Between two layers of live bars in a 250 V relay socket lies an insulating V-0 piece, needed 300,000 times a year, that carries the upper layer and stops three wire clamps as they open. With x from the socket's coil end, y from its centreline and z from its foot, it rests at z 7.7 on ribs and side walls, carries three bars 3 mm wide at z 8.7 (y 0 and ±6.6 from x 41.4, the outer two moving out to ±9 by x 59.9), and supports the next insert at z 11.3. The clamps stop at z 26.7 on x 65.15, y 0 and ±9, each with an apron hanging down from 0.8 mm ahead of that axis; the shaft is 24.8 mm wide and ends at x 68.1, other bars rise at x 35.1, and screw columns 5.4 mm wide stand at x 38, round-backed about y ±11.75.

Only 1 mm is free between the supports at z 7.7 and the bars at z 8.7, so the piece is a 1 mm plate, moulded in V-0 polyamide with 30 % glass. It starts at x 38.5, clear of the bars that rise at x 35.1, and is notched round the two screw columns.

Ribs 1 mm wide and 2.6 mm high stand beside the bars. They leave the middle bar 0.13 mm of play a side, and their tops carry the next insert. The outer ribs stand further out, because the outer bars move to y ±9.

Three posts rise 18 mm to the clamps. Each is a cross of 1 mm ribs, which is stiff both ways and has no thick core to sink or cool slowly. The posts end 0.7 mm ahead of the clamp's axis, so the aprons pass in front. Plate, ribs and posts all draw one way, and a two-plate mould without slides is enough.

The model, in CadQuery:

```python
"""Middle insert. Parts one layer of bars from the next and carries its terminals"""

from math import radians, tan
import cadquery as cq

LENGTH, WIDTH = 79, 27
SIDE = WIDTH / 2
TIER_STEP, TIER_RISE = 9, 18.5
FACES = [LENGTH - tier * TIER_STEP for tier in range(3)]
TOPS = [24 + tier * TIER_RISE for tier in range(3)]
CHANNEL_DEPTH = 1.1
POLE_PITCH = 9
DRAFT = 0.5
SLOPE = tan(radians(DRAFT))
RIB = 1
PLAY = 0.1
FIXING_X = 38
FIXING_PITCH = 23.5
FOOT = 5.3
BLADE_PITCH = 6.6
BAR_WIDTH = 3
FLOORS = [5.1, 8.7, 12.3]  # the three layers of bars lie on base, middle insert and upper insert
CAGE = 1.21
CAGE_BEND = 0.61
CAGE_BACK = 2.3
CAGE_FRONT = 2.6
CAGE_OPEN = 3.1
APRON_ROOT = CAGE_FRONT - CAGE - CAGE_BEND
TONGUE_DOWN, SCREW_IN = 11.5, 3.75  # from the top to the tongue's underside; from the channel's floor to the screw
POCKET_FRONT = 2.65
POCKET_BACK = 4.2
POCKET_WIDTH = 6.2
SCREWS_X = [face - CHANNEL_DEPTH - SCREW_IN for face in FACES]
CEILING = 16.5
PLATE = 1
RIM_TOP = FLOORS[1] - PLATE
LANE_STARTS, LANE_TOPS = [31.5, 38.5, 44.1], [RIM_TOP, FLOORS[2] - PLATE, CEILING - 2 * PLAY]  # of the ribs beside each layer of bars
POLES = (-1, 0, 1)


def drafted(x0, x1, y, width, tip, root):
    """A rib or post that has these sizes at the height of its tip and widens toward its root."""
    height = tip - root
    spread = 2 * height * SLOPE
    return (
        cq.Workplane("XY", origin=((x0 + x1) / 2, y, root))
        .rect(x1 - x0 + spread, width + spread)
        .extrude(height, taper=DRAFT)
    )


def fixing_columns(across, tip, root):
    """Round-backed columns about the two panel screws."""
    height = root - tip
    diameter = across + 2 * height * SLOPE
    return (
        cq.Workplane(cq.Plane(origin=(FIXING_X, 0, root), xDir=(1, 0, 0), normal=(0, 0, -1)))
        .pushPoints([(0, SIDE), (0, -SIDE)])
        .slot2D(WIDTH - FIXING_PITCH + diameter, diameter, 90)
        .extrude(height, taper=DRAFT)
    )


def cage_post(x, y, z, floor):
    """Cross-shaped post that an open cage stops on, behind its apron"""
    top = z - CAGE_OPEN - CAGE
    return drafted(x + PLAY - CAGE_BACK, x + APRON_ROOT - PLAY, y, RIB, top, floor).union(
        drafted(x - RIB, x, y, BAR_WIDTH, top, floor)
    )


def tier_supports(tier):
    """The posts under one tier's cages, and ribs that give each bar a lane and carry the next layer"""
    floor, top, end = FLOORS[tier], LANE_TOPS[tier], SCREWS_X[tier] - POCKET_BACK - RIB - 3 * PLAY
    beside = (BAR_WIDTH + RIB) / 2 + 1.5 * PLAY
    supports = [cage_post(SCREWS_X[tier], side * POLE_PITCH, TOPS[tier] - TONGUE_DOWN, floor) for side in POLES]
    for side in (-1, 1):
        for y in (beside, BLADE_PITCH - beside):
            supports.append(drafted(LANE_STARTS[tier] + 2 * PLAY, end, side * y, RIB, top, floor))
        if tier:
            supports.append(drafted(LANE_STARTS[2] + 2 * PLAY, end, side * (POLE_PITCH + beside + PLAY), RIB, top, floor))
    return supports


tier = 1

start, end = LANE_STARTS[tier], SCREWS_X[tier] + POCKET_FRONT + 1.5 * PLAY
result = (
    cq.Workplane("XY", origin=((start + end) / 2, 0, FLOORS[tier] - PLATE / 2))
    .box(end - start, 2 * POLE_PITCH + POCKET_WIDTH + 3 * PLAY, PLATE)
    .cut(fixing_columns(FOOT + 4 * PLAY, 0, CEILING))
)
for support in tier_supports(tier):
    result = result.union(support)
```
